A robotic fish needs 0.25 to 0.35 kg low under its keel, centred about 50 mm behind the front keel screw, and the same piece must carry the frame that holds its sensors. Aft of that M3 screw come a second keel screw at 73.5 mm, two cross beams at 17 and 117 mm with bolts 5 mm to each side, and a sensor bracket's bolts at 93 and 105 mm, all M3. The hull is 8 mm above, kept off by an 8 mm thick saddle at the front screw, whose two legs, 20.4 mm apart, go down the sides of the piece, and a 6 mm round spacer at the rear one, neither of which may shift; an 18 mm cable plug hangs 43 mm aft and 14 mm to starboard, the water is a pool, and 500 are made a year.

Weight in little room, always wet, points to stainless 316. A strip of 166 × 20 × 12 mm, less its cut-outs, is about 37 cm³ and weighs 0.30 kg. It starts 35 mm ahead of the front screw, which puts its middle 48 mm behind it.

The outline is laser-cut from plate. A notch of 11 mm radius goes round the plug, so the strip keeps its full width elsewhere. All eight bolt holes are 3.4 mm clearance with nothing tapped, since stainless threads seize.

Saddle and spacer must stay put when the frame is knocked sideways. A groove 8.2 mm wide and a round seat of 6.2 mm, both 2 mm deep, let them into the top face and leave 10 mm of steel beneath. The groove runs right across, so it holds the saddle only fore and aft; sideways the saddle's legs hold it, with 0.2 mm of play on each side of the 20 mm width. Seats and holes are cut in one set-up, and passivating afterwards restores the surface.

The part in CadQuery (millimetres):

```python
"""Ballast strip. Its origin is the middle of its fore end, on the underside, 35 mm ahead of the front keel screw; x runs aft, y to starboard and z up.
The stations below run aft from the tip of the fish's dome."""

import cadquery as cq

DOME_L = 65
RING_W = 15
FRONT_L = 77
BAND_W = 7
FRONT_X = DOME_L + RING_W
BAND_X = FRONT_X + FRONT_L
M3_CLEAR = 3.4
PIN_SCREW_IN = 7  # from the end of a hull shell
PORT_X = 130
BEAM_X = (104, 204)  # the ends of the two cross beams are the feet that the fish stands on
PLATE_T = 8
BEAM_BOLT_Y = 5
BALLAST_X, BALLAST_L, BALLAST_W, BALLAST_T = 52, 166, 20, 12  # it floats the fish level and low
KEEL_SEAT = 2
KEEL_PLAY = 0.2
SPACER_D = 6
BALLAST_NOTCH = (14, 11)  # round the lowest plug: from the centre line, radius
KEEL_SCREW_X = (FRONT_X + PIN_SCREW_IN, BAND_X + BAND_W / 2)
BELLY_SCREW_X = (180, 192)


def ballast_holes():
    return [*[(x - BALLAST_X, 0) for x in (*KEEL_SCREW_X, *BELLY_SCREW_X)], *[(x - BALLAST_X, side * BEAM_BOLT_Y) for x in BEAM_X for side in (-1, 1)]]


strip = (
    cq.Workplane("XY")
    .box(BALLAST_L, BALLAST_W, BALLAST_T, centered=(False, True, False))
    .faces(">Z")
    .workplane(origin=(0, 0, 0))
    .moveTo(PORT_X - BALLAST_X, BALLAST_NOTCH[0])
    .circle(BALLAST_NOTCH[1])
    .cutThruAll()
    .pushPoints(ballast_holes())
    .hole(M3_CLEAR)
    .moveTo(KEEL_SCREW_X[0] - BALLAST_X, 0)
    .rect(PLATE_T + KEEL_PLAY, BALLAST_W)
    .cutBlind(-KEEL_SEAT)
    .moveTo(KEEL_SCREW_X[1] - BALLAST_X, 0)
    .circle((SPACER_D + KEEL_PLAY) / 2)
    .cutBlind(-KEEL_SEAT)
)

result = strip
```
